Cover the right half of a rail trolley's beam, and carry its switches and radio. It must come off with the scanner column in place. 30 a year, used under dripping water.

Origin: beam centre; x to the right, y to the far side. The frame's flat top is 103 mm each side of centre up to x = 190, sweeps out to 139 at x = 614 and ends at 692. Its opening runs from x = 120 to 668, 75 mm each side of centre up to x = 190, widening to 122 at x = 614 in a tighter sweep. A foam strip, 5 mm wide, stands 1 mm proud round it. The frame will be tapped to suit your screws, right through into the beam. The column's foot is 190 × 150 mm, centred on the origin. The column's control box hangs over the near side up to x = 55, 64 mm above the frame.

To fit:

- stop button, 22 mm thread, at (613, -45), slapped with 150 N; it reaches 44 mm below the sheet, the deepest of all
- isolator, 22 mm thread, at (628, 62)
- M16 gland at (345, -28)
- radio, four M4 in 130 × 60 mm round (447, -3)
- cable cleat, two M4 24 mm apart, far edge, x = 210
- aerial jack with an 8 mm nut, fixed in the frame at (400, -102); its aerial, 46 mm across, screws on above the deck

Lifting off past the column decides the outline. The deck ends 0.5 mm from the beam's centre and is cut out for the foot with 1 mm to spare, so it lifts clear of the foot on its own. The control box leaves it 62 mm of lift, and the stop button needs 44 mm to leave the opening. So the deck is lifted about 50 mm, and then drawn off to the right.

It is flat 2 mm 5052-H32, laser-cut and powder coated. The edge follows the opening's sweep, 16 mm outside it, and lies inside the frame's flat top by 12 mm at the waist and 1 mm at x = 614. M4 screws stand 9.5 mm from the opening, so their 4.5 mm holes miss the 5 mm foam by 2.25 mm. Along the edges they are at most about 140 mm apart. They pull the sheet down metal to metal, which sets the foam's squeeze. Their threads lead into the beam from outside the foam, so they are set with medium threadlocker, which seals them.

The aerial jack stays in the frame, so it gets a 14 mm notch, open to the edge, instead of a hole. Once the aerial is screwed off, the deck clears the jack and its nut.

Both switches have 22.3 mm holes and the gland 16.2 mm. The stop button is 55 mm from the opening's end, so the frame is close by to take the slap.

The model, in OpenSCAD:

```openscad
// Right deck.

$fn = 96;

CLEAR_4 = 4.5;
STRAIGHT = 190;  // the sides are straight to this x, then sweep out as far as the next
CHEEK_X = 614;
GLAND_HOLE = 16.2;
DECK_END = 690;
DECK_WAIST = 91;
DECK_END_HALF = 138;
DECK_T = 2;
DECK_SEAM = 1;  // the deck is in two halves, which lift off with the column in place
RIM = 16;  // from an opening to the deck's edge
SCREW_LAND = 9.5;  // from an opening to its screws
OPENING = [120, 668];  // x, in the top frame
STOP_BUTTON = [613, -45];
STOP_HOLE = 22.3;  // the standard 22 mm panel hole
ISOLATOR_AT = [628, 62];
RADIO_AT = [447, -3];
RADIO_FEET = [130, 60];
DECK_GLAND = [345, -28];
PUCK_AT = [400, -102];
JACK_NOTCH = 14;
CLEAT_X = 210;
CLEAT_PITCH = 24;
RIM_SCREW_XS = [60, 180, 320, 460, 590];
END_SCREW_PITCH = 90;
CORNER_SCREW_PITCH = 230;
FOOT = [190, 150];
FOOT_CORNER = 9;
DECK_CORNER = 4;
SWEEP_STEPS = 96;
CORNER_STEPS = 24;

SWEEP_R = (pow(CHEEK_X - STRAIGHT, 2) + pow(DECK_END_HALF - DECK_WAIST, 2))
    / (2 * (DECK_END_HALF - DECK_WAIST));

// Half the width of the waisted outline at x.
function half_width(x) =
    let (run = min(max(x - STRAIGHT, 0), CHEEK_X - STRAIGHT))
    DECK_WAIST + SWEEP_R - sqrt(SWEEP_R * SWEEP_R - run * run);

// The four corners of a hole pattern.
function grid(size, at = [0, 0]) =
    [for (sx = [-1, 1], sy = [-1, 1]) at + [sx * size.x / 2, sy * size.y / 2]];

// The place of a screw along the deck's edge.
function on_rim(x, side) =
    [x, side * round((half_width(x) - RIM + SCREW_LAND) * 10) / 10];

DECK_SCREWS = concat(
    [for (x = RIM_SCREW_XS, side = [-1, 1]) on_rim(x, side)],
    grid([OPENING[1] - OPENING[0] + 2 * SCREW_LAND, END_SCREW_PITCH],
         [(OPENING[0] + OPENING[1]) / 2, 0]),
    [for (s = [-1, 1]) [OPENING[1] + SCREW_LAND, s * CORNER_SCREW_PITCH / 2]]
);
RADIO_SCREWS = grid(RADIO_FEET, RADIO_AT);

module holes(spots, d) {
    for (spot = spots)
        translate(spot) circle(d = d);
}

module cleat_screws(x, side) {
    run = on_rim(x + CLEAT_PITCH / 2, side) - on_rim(x - CLEAT_PITCH / 2, side);
    translate(on_rim(x, side))
        rotate(atan2(run.y, run.x))
            holes([for (s = [-1, 1]) [s * CLEAT_PITCH / 2, 0]], CLEAR_4);
}

// The waisted outline of the deck, from the seam to its end.
module plan() {
    edge = concat(
        [[DECK_SEAM / 2, DECK_WAIST]],
        [for (i = [0 : SWEEP_STEPS])
            let (x = STRAIGHT + (CHEEK_X - STRAIGHT) * i / SWEEP_STEPS)
            [x, half_width(x)]],
        [for (i = [0 : CORNER_STEPS])
            let (a = 90 - 90 * i / CORNER_STEPS)
            [DECK_END - DECK_CORNER + DECK_CORNER * cos(a),
             DECK_END_HALF - DECK_CORNER + DECK_CORNER * sin(a)]]
    );
    polygon(concat(
        edge,
        [for (i = [len(edge) - 1 : -1 : 0]) [edge[i].x, -edge[i].y]]
    ));
}

module foot_opening() {
    offset(r = FOOT_CORNER)
        square([FOOT.x + 2 - 2 * FOOT_CORNER, FOOT.y + 2 - 2 * FOOT_CORNER], center = true);
}

// the deck lifts off past the aerial's jack
module jack_notch() {
    hull()
        holes([PUCK_AT, PUCK_AT - [0, JACK_NOTCH]], JACK_NOTCH);
}

linear_extrude(DECK_T)
    difference() {
        plan();
        foot_opening();
        holes(DECK_SCREWS, CLEAR_4);
        cleat_screws(CLEAT_X, 1);
        holes([STOP_BUTTON, ISOLATOR_AT], STOP_HOLE);
        jack_notch();
        holes([DECK_GLAND], GLAND_HOLE);
        holes(RADIO_SCREWS, CLEAR_4);
    }
```
